Two linear servos in a box push cores through sheathed leads. One part must carry the thrust between servos and leads, so that the plastic box doesn't.

Datum: the servos' rear pin (x), the middle line (y), the mounting deck (z).
- Servo and lead axes: y = ±13, z = 10. Force: up to 100 N each.
- Servo pins: x = 0, and on the moving rods x = 119 to 149; z = 10. They go in from the sides, and their 6 mm heads must pass.
- Rear bracket: 3.6 mm pegs at x = -8, y = ±13; M3 at x = -10.5 and -0.5.
- Servo clamp: peg at 45.5; M3 at 39 and 52.
- Guide block: pegs at 168 and 196; M3 at 176 and 188.
- A gate presses outward at x = 205; 8 mm lead ends pass there. A button stops on the edge at z = 18.
- Box: M3 bosses at 24, 80 and 160.
- Room: x from -17.5, y within ±27.5.
- All screws go in from above. 100 a year.

The thrust acts 10 mm above the deck, so it bends the part as well as stretching it. A flat 1.5 mm strip 54 mm wide would bow by over 10 mm under 200 N. With its long edges turned up to 8.3 mm it bows by about 0.4 mm. That makes it a channel, laser cut and bent from 5052-H32, which takes tight bends. No tool is needed. The edges' top is at z = 6.8 and the pins' heads reach down to z = 7, so they pass with 0.2 mm to spare; the 8.3 mm must be toleranced downward only.

The front end is bent up as a wall 44 mm wide and takes the gate's push. At its bend, 200 N x 10.75 mm / (44 x 1.5² / 6) gives 130 MPa, against a yield of about 190. The side edges end 4.5 mm before it, so that the bends don't meet. Two 9 mm holes pass the lead ends.

Round 4 mm holes take the pegs, and clinch nuts in 4.2 mm holes give the M3 threads, since 1.5 mm of sheet holds too few. Four windows save about 7 g.

CAD program (FreeCAD, mm):

```python
"""Frame. z = 0 is its underside, 1.5 mm below the deck; BOSS_Z, DECK and AXIS_Z count from the box's underside."""

import FreeCAD as App
import Part
from FreeCAD import Vector

BOSS_Z = 6.5
CLINCH_D = 4.2
M3_CLEAR = 3.4
FRAME_X, FRAME_W, FRAME_H, FRAME_T = (-16, 206.5), 54, 8.3, 1.5
FLANGE_END, BULKHEAD_W, BULKHEAD_H, BULKHEAD_HOLE = FRAME_X[1] - 6, 44, 19.5, 9  # the frame's end is bent up and takes the leads' pull
FRAME_SCREWS = (24, 80, 160)
FRAME_WINDOWS, WINDOW_L, WINDOW_W = [(x, y) for x in (86, 138) for y in (-12, 12)], 44, 10
DECK = BOSS_Z + FRAME_T
SERVO_Y = {"A": -13, "B": 13}
SERVO_H = 20
AXIS_Z = DECK + SERVO_H / 2
BRACKET_SCREWS = (-10.5, -0.5)
CLAMP_SCREWS = (39, 52)
BRACKET_PEGS = [(-8, -13), (-8, 13)]
CLAMP_PEG = (sum(CLAMP_SCREWS) / 2, 0)
PEG_HOLE = 4
BLOCK_SCREWS = (176, 188)
BLOCK_PEGS = [(168, 0), (196, 0)]
CLINCH_X, FRAME_PEGS = [*BRACKET_SCREWS, *CLAMP_SCREWS, *BLOCK_SCREWS], [*BRACKET_PEGS, CLAMP_PEG, *BLOCK_PEGS]


def fillet_at(shape, radius, *centres):
    """Fillet the edges that have their middle at the given points."""
    edges = [e for e in shape.Edges if any(e.CenterOfMass.distanceToPoint(c) < 1e-4 for c in centres)]
    return shape.makeFillet(radius, edges)


def channel_block(width, bottom, radius):
    """Block along the channel, up to FRAME_H, with its two lower long edges rounded."""
    length = FLANGE_END - FRAME_X[0]
    block = Part.makeBox(length, width, FRAME_H - bottom, Vector(FRAME_X[0], -width / 2, bottom))
    middle = FRAME_X[0] + length / 2
    return fillet_at(block, radius, Vector(middle, -width / 2, bottom), Vector(middle, width / 2, bottom))


def hole(x, y, diameter):
    return Part.makeCylinder(diameter / 2, FRAME_T, Vector(x, y, 0))


def window(x, y):
    r = WINDOW_W / 2
    left, right = x - WINDOW_L / 2 + r, x + WINDOW_L / 2 - r
    a, b = Vector(left, y - r, 0), Vector(right, y - r, 0)
    c, d = Vector(right, y + r, 0), Vector(left, y + r, 0)
    wire = Part.Wire([
        Part.LineSegment(a, b).toShape(),
        Part.Arc(b, Vector(right + r, y, 0), c).toShape(),
        Part.LineSegment(c, d).toShape(),
        Part.Arc(d, Vector(left - r, y, 0), a).toShape(),
    ])
    return Part.Face(wire).extrude(Vector(0, 0, FRAME_T))


channel = channel_block(FRAME_W, 0, 2 * FRAME_T).cut(channel_block(FRAME_W - 2 * FRAME_T, FRAME_T, FRAME_T))

face, back = FRAME_X[1], FRAME_X[1] - FRAME_T
points = [(FLANGE_END, 0), (face, 0), (face, BULKHEAD_H), (back, BULKHEAD_H), (back, FRAME_T), (FLANGE_END, FRAME_T)]
profile = Part.makePolygon([Vector(x, -BULKHEAD_W / 2, z) for x, z in points + points[:1]])
bulkhead = Part.Face(profile).extrude(Vector(0, BULKHEAD_W, 0))
bulkhead = fillet_at(bulkhead, 2 * FRAME_T, Vector(face, 0, 0))
bulkhead = fillet_at(bulkhead, FRAME_T, Vector(back, 0, FRAME_T))

frame = channel.fuse(bulkhead).removeSplitter()

cuts = [
    Part.makeCylinder(BULKHEAD_HOLE / 2, 4 * FRAME_T, Vector(FRAME_X[1] - 2 * FRAME_T, y, AXIS_Z - BOSS_Z), Vector(1, 0, 0))
    for y in SERVO_Y.values()
]
cuts += [hole(x, y, PEG_HOLE) for x, y in FRAME_PEGS]
cuts += [window(x, y) for x, y in FRAME_WINDOWS]
cuts += [hole(x, 0, M3_CLEAR) for x in FRAME_SCREWS]
cuts += [hole(x, 0, CLINCH_D) for x in CLINCH_X]  # M3 clinch nuts

result = frame.cut(cuts)
Part.show(result)
```
